A towed field machine raises and lowers itself on two swing arms. Each arm turns on a steel pin held at both ends, and this part holds one end of that pin.

- The pin is 20 mm in diameter. Its axis lies 60 mm out from the flat face of a welded steel frame tube, at the tube's mid-height.
- The tube is 60 mm high with 5 mm corner radii.
- Two of these parts hold one pin. Their inner faces are 180.6 mm apart, and the arm's bushes run between them.
- Each passes through an opening in the cover sheet, 24 mm wide and 62 mm high, centred on the part.
- A kerb puts up to 6 kN on one part, mostly vertical, across the 60 mm reach.
- Outdoor use, wet grass.
- 80 a year.

The load acts across a 60 mm reach, so this is a short cantilever: 6 kN × 60 mm = 360 N·m at the foot. A plate 10 mm thick and 50 mm high has a section modulus of 4167 mm³ and sees 86 MPa, which mild steel S235 carries easily. The 50 mm also matches the flat of the tube between its corner radii, so the whole foot can be welded.

The sides run straight out to a 25 mm nose radius round the pin. That leaves about 15 mm of steel beyond the hole, and the pin's bearing pressure is 6000 / (20 × 10) = 30 MPa. The plate passes the cover's opening with 7 mm each side and 6 mm above and below.

It is laser cut. Welding pulls the two lugs of a pair out of line, so their 20.2 mm holes are drilled together afterwards. A 0.5 mm chamfer on both faces leads the pin in.

The model, in FreeCAD:

```python
"""Pivot lug. The origin is the middle of the pin's hole, and x runs along the pin.
z points straight out from the frame tube, whose face is at z = -60; y is upright on the machine."""

import FreeCAD as App
import Part
from FreeCAD import Vector

LUG_REACH = 60
LUG_T = 10
PIVOT_D = 20
LEAD = 0.5  # chamfer at the mouth of each bore that takes a pin, bush or shaft
SIDES = (-1, 1)


def lead_in(d, mouth, way, size=LEAD):
    """The chamfer at the mouth of a bore that runs along way."""
    return Part.makeCone(d / 2 + size, d / 2, size, mouth, way)


reach = LUG_REACH
base = 50
nose = 25
t = LUG_T
bore = PIVOT_D + 0.2

x = -t / 2
sides = Part.makePolygon([
    Vector(x, -nose, 0),
    Vector(x, -base / 2, -reach),
    Vector(x, base / 2, -reach),
    Vector(x, nose, 0),
])
arc = Part.Arc(Vector(x, nose, 0), Vector(x, 0, nose), Vector(x, -nose, 0)).toShape()
profile = Part.Face(Part.Wire(sides.Edges + [arc]))
lug = profile.extrude(Vector(t, 0, 0))

lug = lug.cut(Part.makeCylinder(bore / 2, t + 2, Vector(-t / 2 - 1, 0, 0), Vector(1, 0, 0)))
for s in SIDES:
    lug = lug.cut(lead_in(bore, Vector(s * t / 2, 0, 0), Vector(-s, 0, 0)))

result = lug
Part.show(result)
```
